For the main radio link of a lunar lander we need a reflector, two a year.

- Frequency 2.25 GHz; gain at least 14 dB over an all-round antenna.
- The feed stands in the middle on a foot 48 mm across. Its splash plate is 90 mm above the foot's seat.
- The feed's M8 stud passes through the reflector into a bracket behind, and clamps all three.
- A 4 mm cable leaves the foot 17 mm off the axis and goes out at the back.
- It rides outside, through 6 g at launch, and then stands in sun and shadow without cover.

The wavelength is 133 mm. A 340 mm reflector at 55% efficiency gives 0.55 × (π × 340 / 133)² = 35, or 15.5 dB. The efficiency is assumed and must be measured.

A round shell at two a year is spun from 5052 sheet over a turned mandrel. Four arcs make the curve, with radii from 165 to 220 mm. From a radius of 63 mm outward they stay within about 2 mm of a parabola with its focus some 85 mm above the seat, close to the splash plate. An error of a sixteenth of a wavelength would be 8 mm, so plain arcs are good enough.

The middle is flat, 52 mm across, to seat the feed's foot. It has a 9 mm hole for the stud and a 7 mm one for the cable. The wall is 3 mm, so that the single clamp in the middle can hold the dish during launch. The rim's edges are broken by 0.3 mm for safe handling.

Left bare, the dish would also be a burning mirror. With the sun straight ahead it catches π/4 × 0.34² × 1360 = 120 W, and would throw most of that on the feed. So it is blasted matt inside, to scatter the light, and then anodised all over, to shed its own heat, before it is fitted. The roughness and the oxide are only hundredths of a millimetre deep, which doesn't matter to a wave of 133 mm.

The part in build123d (millimetres):

```python
"""Dish."""

from collections import namedtuple
from functools import cache
from math import cos, radians, sin
from build123d import *

EDGE_BREAK = 0.3
DISH_T = 3
DISH_HOLE, DISH_FLAT, DISH_COURSE = 4.5, 26, [(165, 13), (180, 26), (200, 38), (220, 49), (4, None)]
Z = Vector(0, 0, 1)
PITCH = {3: 0.5, 4: 0.7, 5: 0.8, 6: 1, 8: 1.25, 10: 1.5, 12: 1.75, 16: 2}


def frame(origin, z, x=None):
    return Location(Plane(origin=origin, x_dir=x, z_dir=z))


Opening = namedtuple("Opening", "kind at along d depth blind pitch")


def hole(kind, at, along, d, depth, blind=False, pitch=None):
    return Opening(kind, Vector(at), Vector(along).normalized(), d, depth, blind, pitch or (PITCH[d] if kind == "tap" else 0))


@cache
def hole_shape(kind, d, depth, blind, pitch):
    r, core, lead = d / 2, (d - pitch) / 2, 0.5
    mouth = {"ream": [(r + lead, -lead), (r + lead, 0), (r, lead)], "bore": [(r + lead, -lead), (r + lead, 0), (r, lead)],
             "sink": [(r + depth * 0.57, -lead), (r + depth * 0.57, 0), (r, depth * 0.57)]}.get(kind, [(r, -lead)])
    if kind in ("pocket", "bore"):
        end = [(r, depth), (0, depth)]
    elif blind:
        full = depth + 3 * pitch
        end = [(r, depth), *([(core, depth), (core, full)] if pitch else []), (0, full + 0.6 * core)]
    else:
        end = [(r, depth + lead), (0, depth + lead)]
    return Solid.revolve(Face(Wire.make_polygon([(x, 0, z) for x, z in [(0, -lead), *mouth, *end]])), 360, Axis.Z)


def cutters(holes):
    return [frame(h.at, h.along) * hole_shape(h.kind, h.d, h.depth, h.blind, h.pitch) for h in holes]


def meridian(flat, course, wall=0, steps=1):
    """The line of a spun shell from the edge of its flat, wall outside the mandrel. course: (radius, slope reached) or (length, None)."""
    r, z, slope, line = flat, 0, 0, [(flat, -wall)]
    for size, reached in course:
        if reached is None:
            r, z = r + size * cos(slope), z + size * sin(slope)
            line.append((r + wall * sin(slope), z - wall * cos(slope)))
            continue
        cr, cz, turn = r - size * sin(slope), z + size * cos(slope), radians(reached) - slope
        line += [(cr + (size + wall) * sin(slope + turn * k / steps), cz - (size + wall) * cos(slope + turn * k / steps)) for k in range(1, steps + 1)]
        slope += turn
        r, z = cr + size * sin(slope), cz - size * cos(slope)
    return line


def spun(hole_r, flat, course, wall, holes=(), rim_break=0):
    """A shell that opens toward +z, with the inside of its flat at z = 0."""
    with BuildPart() as shell:
        with BuildSketch(Plane.XZ) as section:
            with BuildLine():
                for out in (0, wall):
                    line = meridian(flat, course, out)
                    Line((hole_r, -out), line[0])
                    for start, end, (size, reached) in zip(line, line[1:], course):
                        if reached is None:
                            Line(start, end)
                        else:
                            RadiusArc(start, end, -(size + out))
                Line((hole_r, 0), (hole_r, -wall))
                rim = Line(meridian(flat, course)[-1], meridian(flat, course, wall)[-1])
            make_face()
            if rim_break:
                chamfer(section.vertices().sort_by_distance(rim @ 0.5)[:2], rim_break)
        revolve(axis=Axis.Z)
        if holes:
            add(cutters(holes), mode=Mode.SUBTRACT)
    return shell.part


DISH_LEAD = hole("drill", (0, 17, 0), -Z, 7, DISH_T)


@cache
def make_dish():
    """Blasted matt inside, then anodised all over: bare, it would throw the sun's heat on the feed."""
    return spun(DISH_HOLE, DISH_FLAT, DISH_COURSE, DISH_T, [DISH_LEAD], EDGE_BREAK)


result = make_dish()
```
